The suction fan of a cleaning robot must not pass its whine to the shell. This part holds the fan's outlet end; another holds the inlet. The fan is a cylinder 50 mm across and 48 mm long, weighs 190 g and turns at 70,000 rpm. Its warm air leaves through the end face, within a circle of 42 mm. Round it stands a rib 2.4 mm thick with a bore of 55 mm, centred 4 mm in front of that end face. The rib is split: the lower half belongs to the chassis, the upper half comes down with the top shell. The lower half ends 4 mm below the fan's axis and the upper begins 8 mm above it, so 12 mm of height stay open on either side. Nothing else may touch the fan. 200,000 a year.

Soft rubber has to fill the 2.5 mm between fan and rib. Silicone stays soft in the warm exhaust, and pressing it in a shut mould suits a plain ring.

The part is a cup that slips over the fan's end. With its lip it is 10 mm long, so the rib, 4 mm from the fan's end, bears well inside it. The bore is 48.8 mm and stretches by 1.2 mm on the fan, which holds the mount without glue. Outside it measures 55 mm when free. On the fan it grows to about 56 mm, so the split rib squeezes it by some 0.5 mm wherever it bears, as the top shell closes.

A lip 2 mm thick covers the outer 3 mm of the fan's end face and keeps the sleeve from creeping forward. Its opening of 44 mm clears the outlet.

The part in build123d (millimetres):

```python
"""Fan mount. z = 0 is the lip's outer face, 2 mm behind the fan's end face; z runs toward the fan's inlet."""

from build123d import *

WALL = 2.0
FAN_D = 50.0


def outline(*corners):
    """A polygon; a third number rounds that corner."""
    with BuildSketch() as s:
        Polygon(*[c[:2] for c in corners], align=None)
        for x, y, r in [c for c in corners if len(c) > 2 and c[2]]:
            fillet(s.vertices().sort_by_distance((x, y))[0], r)
    return s.face()


def turned(profile, at=(0, 0)):
    """The body of revolution of an outline in (radius, z), with its seam toward +y."""
    return Pos(*at) * Rot(0, 0, 90) * Solid.revolve(Plane.XZ * outline(*profile), 360, Axis.Z)


r = FAN_D / 2
with BuildPart() as p:
    add(turned([(r - 3, 0), (r + 2.5, 0), (r + 2.5, 10), (r - 0.6, 10), (r - 0.6, WALL), (r - 3, WALL)]))

result = p.part
```
